- Adds at least 7 g of lift high up in the flooded back of a swimming robot, just behind the joint between its two main housings.
- Datum: x forward, y left, z up, in mm.
- It lies on a housing's flange, whose flat top is at z 115.5 and about 32 wide.
- Its rear face is bonded to another float's front, which stands at x 14 and is 55 wide.
- The joint between the housings is at x 27. The part must not reach across it, as they are pulled apart there for service.
- The outer skin leaves room to y ±29.5 and z 128.5.
- Fresh or salt water at 0.6 MPa, up to 35 °C.
- 120 a year.

Lift here is volume, and the volume must survive 0.6 MPa. Soft foam would be squeezed flat and lose its lift at depth. Rigid closed-cell PMI foam of 110 kg/m³ keeps its shape.

The block runs from the other float at x 14 to x 26.6, 0.4 mm short of the joint, so the housings part freely. It is 57 mm wide and 12 mm thick, which leaves at least 1 mm to the skin at each side and above. That makes 12.6 x 57 x 12 = 8.6 cm³, and about 7.7 g of lift in fresh water.

It overhangs the flange's flat top on both sides, which is harmless, as the bond and the flange carry it. One outline cut from 12 mm sheet makes it, with 1 mm corners and no holes.

The model, in OpenSCAD:

```openscad
// Saddle float.
// x and y are the brief's; z = 0 is the underside, which lies on the flange at the brief's z 115.5. The face at x 14 is bonded to the other float.

$fn = 96;

joint_x = 27;  // where the two housings meet
saddle_float_t = 12;
saddle_float_x = 14;
saddle_float_end_x = joint_x - 0.4;
half_width = 28.5;
corner_r = 1;

module outline() {
    offset(r = corner_r)
        offset(delta = -corner_r)
            translate([saddle_float_x, -half_width])
                square([saddle_float_end_x - saddle_float_x, 2 * half_width]);
}

module saddle_float() {
    linear_extrude(height = saddle_float_t)
        outline();
}

saddle_float();
```
